The rod carries thrust from the piston of a small air cylinder to the tool outside. Datum: the piston's outer face, toward the tool positive, rod in.

- Piston and carrier below the datum: a 7.5 mm bore 7.6 mm deep, sealed by an O-ring. An M5 screw comes from below, its tip at +1.0 mm.
- Bush, 10.02 mm bore, from +10.85 to +18.85 mm. Seal and wiper for a 10 mm rod end at +23.25 mm. The stroke is 10 mm outward.
- The rod is fitted through the seal from outside, piston end first.
- Tools use M10 x 1.25. A block's thread runs from +30.5 to +42 mm, then a lock pad's for 12 mm.
- The rod must be held against turning while the tool is tightened, with the rod out; the block's underside is then 13.5 mm above the cap. The pad is locked with 15 N m while the block is held by its sides.
- 491 N, up to 14.4 mm off the axis; five million double strokes.
- 6,000 a year.

Stainless 303 turns well and needs no plating under the seal. The running face is ground to 9.96 mm, which leaves 0.06 mm in the bush.

Bending by the off-centre thrust sets the weakest section. The thread relief is 8.2 mm across: 491 × 14.4 / (π × 8.2³ / 32) = 131 MPa, below yield at roughly 240 MPa; fatigue is to be tested.

The thread ends at +52 mm, so block and pad each hold 10 mm of it. Flats of 9 mm run from +24 to +30 mm. With the rod in they stop 0.75 mm short of the wiper; with it out, 4 mm are free under the block for a spanner. It may only steady the rod while the block is run on. It bears on half of each flat, 2.13 mm wide, and 15 N m would press that with 15,000 / (2.13 × 2.13 × 4) = about 830 MPa, far above yield. The locking torque must be held at the block's sides.

At the piston end a 7.46 mm stub centres piston and carrier. It is 7.4 mm long, 0.2 mm short of the floor, so the screw clamps the parts on the shoulder and not on the stub. A 15° cone, 1.2 mm long, opens the seal during fitting.

The model, in FreeCAD:

```python
"""Piston rod."""

import math
import FreeCAD as App
import Part
from FreeCAD import Vector


def tan(degrees):
    return math.tan(math.radians(degrees))


STROKE = 10.0
FIT = 0.04  # clearance of running and locating fits, taken off the shaft
LEAD_IN = 0.3
DRILL_POINT = 118
BARREL_LENGTH = 14.0 + STROKE
CAP_LENGTH = 12.75
BODY_LENGTH = BARREL_LENGTH + 2 * CAP_LENGTH
SPIGOT_LENGTH = 2.5
RECESS_DEPTH = 1.5
RECESS_Z = RECESS_DEPTH - SPIGOT_LENGTH
M5 = 5.0
M5_CORE = 4.2
BACKING_HEIGHT = 1.5
REAR_RECESS_Z = RECESS_Z + BACKING_HEIGHT  # the rear recess is deeper by as much, which also clears the piston screw
PISTON_LENGTH = 4.1
CARRIER_LENGTH = 3.4
BARB_HEIGHT = 1.5
PISTON_BORE = 7.5
PILOT_DEPTH = 2.0
BUFFER_HEIGHT = 2.25
CARRIER_Z = CAP_LENGTH - REAR_RECESS_Z + BUFFER_HEIGHT + BACKING_HEIGHT  # retracted, from the rear face
PISTON_Z = CARRIER_Z + CARRIER_LENGTH
ROD_SIZE = 10.0
ROD_D = ROD_SIZE - FIT
ROD_Z = PISTON_Z + PISTON_LENGTH + BARB_HEIGHT
ROD_STANDOUT = 5.5
ROD_LENGTH = BODY_LENGTH + ROD_STANDOUT - ROD_Z
ROD_THREAD = 10.0
ROD_THREAD_LENGTH = 22.0
RELIEF_D, RELIEF_WIDTH, ROD_TIP_CHAMFER = 8.2, 2.0, 0.9
ROD_FLATS_AF, ROD_FLATS_LENGTH = 9.0, 6.0  # with the rod out, 4 mm are free under the block for a spanner
ROD_LEAD, ROD_LEAD_ANGLE = 1.2, 15  # the rod enters its seal with this end
ROD_LEAD_D = ROD_D - 2 * ROD_LEAD * tan(ROD_LEAD_ANGLE)
STUB_D, STUB_LENGTH = PISTON_BORE - FIT, PISTON_LENGTH + BARB_HEIGHT + PILOT_DEPTH - 0.2  # centres piston and carrier
STUB_THREAD_DEPTH, STUB_DRILL_DEPTH = 10.5, 13.0


def half_section(points):
    """Half section of a round piece from (diameter, z) corners."""
    corners = [Vector(d / 2, 0, z) for d, z in points]
    return Part.Face(Part.makePolygon(corners + corners[:1]))


def point_of(d):
    """Length of a twist drill's point."""
    return d / 2 / tan(DRILL_POINT / 2)


def drilled(d, mouth, end):
    """Half section of a drilled hole along z, with its point beyond end."""
    return half_section([(0, mouth), (d, mouth), (d, end), (0, end + math.copysign(point_of(d), end - mouth))])


def revolved(section):
    """Round piece from its half section."""
    return section.revolve(Vector(0, 0, 0), Vector(0, 0, 1), 360)


tip = ROD_LENGTH + ROD_THREAD_LENGTH
thread_z = ROD_LENGTH + RELIEF_WIDTH
outline = [
    (0, -STUB_LENGTH), (STUB_D - 2 * LEAD_IN, -STUB_LENGTH), (STUB_D, LEAD_IN - STUB_LENGTH), (STUB_D, 0), (ROD_LEAD_D, 0),
    (ROD_D, ROD_LEAD), (ROD_D, ROD_LENGTH - LEAD_IN), (ROD_D - 2 * LEAD_IN, ROD_LENGTH), (RELIEF_D, ROD_LENGTH), (RELIEF_D, thread_z),
    (ROD_THREAD, thread_z), (ROD_THREAD, tip - ROD_TIP_CHAMFER), (ROD_THREAD - 2 * ROD_TIP_CHAMFER, tip), (0, tip),
]
rod = revolved(half_section(outline))
thread = [
    (0, -STUB_LENGTH), (M5 + 2 * LEAD_IN, -STUB_LENGTH), (M5, LEAD_IN - STUB_LENGTH),
    (M5, STUB_THREAD_DEPTH - STUB_LENGTH), (0, STUB_THREAD_DEPTH - STUB_LENGTH),
]
rod = rod.cut(revolved(half_section(thread)))
rod = rod.cut(revolved(drilled(M5_CORE, -STUB_LENGTH, STUB_DRILL_DEPTH - STUB_LENGTH)))
for y in (-ROD_FLATS_AF / 2 - ROD_SIZE, ROD_FLATS_AF / 2):
    corner = Vector(-ROD_SIZE / 2, y, ROD_LENGTH - ROD_FLATS_LENGTH)
    rod = rod.cut(Part.makeBox(ROD_SIZE, ROD_SIZE, ROD_FLATS_LENGTH, corner))

result = rod
Part.show(result)
```
